We need the tube that joins wrist to socket on an arm prosthesis. Datum: centre of the wrist joint face, distances toward the elbow.

- The wrist block plugs in 12.4 mm with an oval spigot, 51.9 × 30.3. Outside, stay within its 61 × 37.6.
- The socket's face crosses the axis at 112.5, slanted 18° and nearer the wrist on the thumb side. Its spigot is 69 across and 13 long.
- Inserts for M2.5 button screws (heads 4.7) sit at 5.8, and 6 mm to the wrist side of the slanted face. Angles from the thumb side round the back: 99, 203, 254, 354° and 80, 176, 260, 356°.
- A mechanism 45 wide and 24 deep, screw heads included, hangs inside. Its two setting screws, at 53 and about 9 either side of centre, face the palm side and must be reachable with the arm on.
- A flush cover, 1.8 thick at its edges, uses the screws at 254° and 260°.

A bottle puts 3.2 N m on the socket joint. Twelve a year, each a different size.

Every arm has its own size, so the shell is printed, in PETG, standing on its flat wrist end.

Load does not set the wall. At the socket, 3,200 N mm on a tube of 36 mm radius and 3.2 mm wall gives 3,200 / (π × 36² × 3.2) = 0.25 MPa, and about half as much again once it is slotted for access. The 3.2 mm comes from what must fit into it: screw heads sunk 1.2 mm still leave 2 mm beneath them, and the cover's edge needs a step.

Access to the setting screws makes the shell a C in section. A slot runs its whole length on the palm side, up to about 27.5 mm wide, so the cover reaches both end screws. Along each edge a rebate 1.95 mm deep leaves a ledge 1.25 mm thick and 2.15 mm wide for the cover to lie on.

The two spigots close the C at its ends, with 0.15 mm of play a side. The shell has six screw seats; the cover has the other two.

The part in build123d (millimetres):

```python
"""Forearm shell. The centre of the wrist joint face lies at (-0.1, 18.5, 228); the elbow is toward -z, the thumb side toward +x, the palm side toward -y."""

import functools
import math
from build123d import *

BASE = (Align.CENTER, Align.CENTER, Align.MIN)
TOP = (Align.CENTER, Align.CENTER, Align.MAX)
ARM_Y = 18.5
WRIST_Z = 228
FOREARM_ROWS = [(86, -1, 38.6, 38.6, 2), (103, -0.6, 38.4, 38.4, 2), (125, 0.3, 37.3, 37, 2), (136, 1, 36.6, 35.6, 2), (147, 1.1, 35, 33.6, 2), (169, 0.2, 31.4, 28.4, 2.1),
                (191, 0, 29.6, 23.2, 2.2), (204, -0.1, 29.3, 20.2, 2.3), (216, -0.1, 29.3, 18.5, 2.3), (229, -0.1, 29.3, 18.5, 2.3)]
SHELL_WALL, LID_T, LID_LAP, LID_PLAY = 3.2, 1.8, 2, 0.15
LID_ROWS = [(100, -17.6, 9.4), (120, -18.2, 11.8), (140, -17.2, 14.3), (161, -15, 15.2), (182, -12.6, 12.6), (196, -11.6, 9.2), (210, -11.7, 6.3), (232, -14.4, 4.3)]  # z, x0, x1
UPPER_SCREW_Z, LOWER_SCREW_RISE = 222.2, 6
UPPER_SCREWS, LOWER_SCREWS = [260, 214, 350, 96], [260, 176, 356, 80]  # the angle that outline() takes; on the oval wrist end the upper four come out at 254, 203, 354 and 99 degrees round the arm
SCREW_SINK = 1.2
SLANT_Z = 115.5
SLANT = 18
SHELL_SCREW = (2.5, 6, 4.7, 1.4)


def sin(a):
    return math.sin(math.radians(a))


def cos(a):
    return math.cos(math.radians(a))


def tan(a):
    return math.tan(math.radians(a))


SLANT_PLANE = Plane((0, 0, SLANT_Z), x_dir=(cos(SLANT), 0, sin(SLANT)), z_dir=(-sin(SLANT), 0, cos(SLANT)))


def outline(row, angle):
    """A point of the section (z, x0, x1, y0, y1, fullness[, y of its widest line]); fullness 2 is an ellipse, or (front, back)."""
    z, x0, x1, y0, y1, full = row[:6]
    mid = row[6] if len(row) > 6 else (y0 + y1) / 2
    back = sin(angle) > 0
    n = full[back] if isinstance(full, tuple) else full
    r = (abs(cos(angle)) ** n + abs(sin(angle)) ** n) ** (-1 / n)
    return Vector((x0 + x1) / 2 + (x1 - x0) / 2 * r * cos(angle), mid + (y1 - mid if back else mid - y0) * r * sin(angle), z)


def between(rows, z):
    """The row at z, on curves that pass through the given rows and never overshoot them."""
    rates = [[(v - u) / (b[0] - a[0]) for u, v in zip(a, b)] for a, b in zip(rows, rows[1:])]
    slopes = [rates[0], *([2 * p * q / (p + q) if p * q > 0 else 0 for p, q in zip(a, b)] for a, b in zip(rates, rates[1:])), rates[-1]]
    k = max(i for i in range(len(rows) - 1) if i == 0 or rows[i][0] <= z)
    h = rows[k + 1][0] - rows[k][0]
    t = (z - rows[k][0]) / h
    return (z, *[(1 + 2 * t) * (1 - t) ** 2 * a + t * (1 - t) ** 2 * h * p + t * t * (3 - 2 * t) * b + t * t * (t - 1) * h * q
                 for a, b, p, q in zip(rows[k], rows[k + 1], slopes[k], slopes[k + 1])][1:])


def skin(rows, points=32):
    """A smooth solid through the sections."""
    angles = [270 + 360 * k / points for k in range(points)]
    return Solid.make_loft([Wire([Edge.make_spline([outline(row, a) for a in angles], periodic=True, parameters=list(range(points + 1)))]) for row in rows])


def forearm_row(z, inset=0):
    _, x, a, b, full = between(FOREARM_ROWS, z)
    return (z, x - a + inset, x + a - inset, ARM_Y - b + inset, ARM_Y + b - inset, full)


@functools.cache
def forearm_skin(inset=0):
    z0, z1 = FOREARM_ROWS[0][0], FOREARM_ROWS[-1][0]
    return skin([forearm_row(z0 - inset / 2 + (z1 - z0 + inset) * k / 17, inset) for k in range(18)])


def shell_screw_at(z, angle):
    """The seat of a screw's head on the forearm; z of the frame points outward."""
    row = forearm_row(z)
    out = (outline(row, angle + 1) - outline(row, angle - 1)).cross(Vector(0, 0, 1)).normalized()
    return Location(Plane(outline(row, angle) - out * SCREW_SINK, x_dir=(0, 0, 1), z_dir=out))


UPPER_SEATS = [shell_screw_at(UPPER_SCREW_Z, a) for a in UPPER_SCREWS]
LOWER_SEATS = [shell_screw_at(SLANT_Z + LOWER_SCREW_RISE + outline(forearm_row(SLANT_Z), a).X * tan(SLANT), a) for a in LOWER_SCREWS]


def cut(*tools):
    add(list(tools), mode=Mode.SUBTRACT)


def screw_holes(seats):
    with Locations(*seats):
        Cylinder(SHELL_SCREW[2] / 2 + 0.15, 4, align=BASE, mode=Mode.SUBTRACT)
        Cylinder(SHELL_SCREW[0] / 2 + 0.2, 4, align=TOP, mode=Mode.SUBTRACT)


def lid_outline(grow):
    """The lid seen from the front, drawn through the front wall."""
    with BuildPart() as prism:
        with BuildSketch(Plane.XZ.offset(-ARM_Y)):
            with BuildLine():
                left = Spline(*[(x0 - grow, z) for z, x0, _ in LID_ROWS])
                right = Spline(*[(x1 + grow, z) for z, _, x1 in LID_ROWS])
                Line(left @ 0, right @ 0)
                Line(left @ 1, right @ 1)
            make_face()
        extrude(amount=50)
    return prism.part


@functools.cache
def forearm_tube():
    with BuildPart() as tube:
        add(forearm_skin())
        cut(forearm_skin(SHELL_WALL))
        split(bisect_by=Plane.XY.offset(WRIST_Z), keep=Keep.BOTTOM)
        split(bisect_by=SLANT_PLANE, keep=Keep.TOP)
    return tube.part


with BuildPart() as rebate:  # the lid's edges lie in it
    add(lid_outline(LID_PLAY))
    cut(forearm_skin(LID_T + LID_PLAY))
with BuildPart() as shell:
    add(forearm_tube())
    cut(lid_outline(-LID_LAP), rebate.part)
    screw_holes(UPPER_SEATS[1:] + LOWER_SEATS[1:])

result = shell.part
```
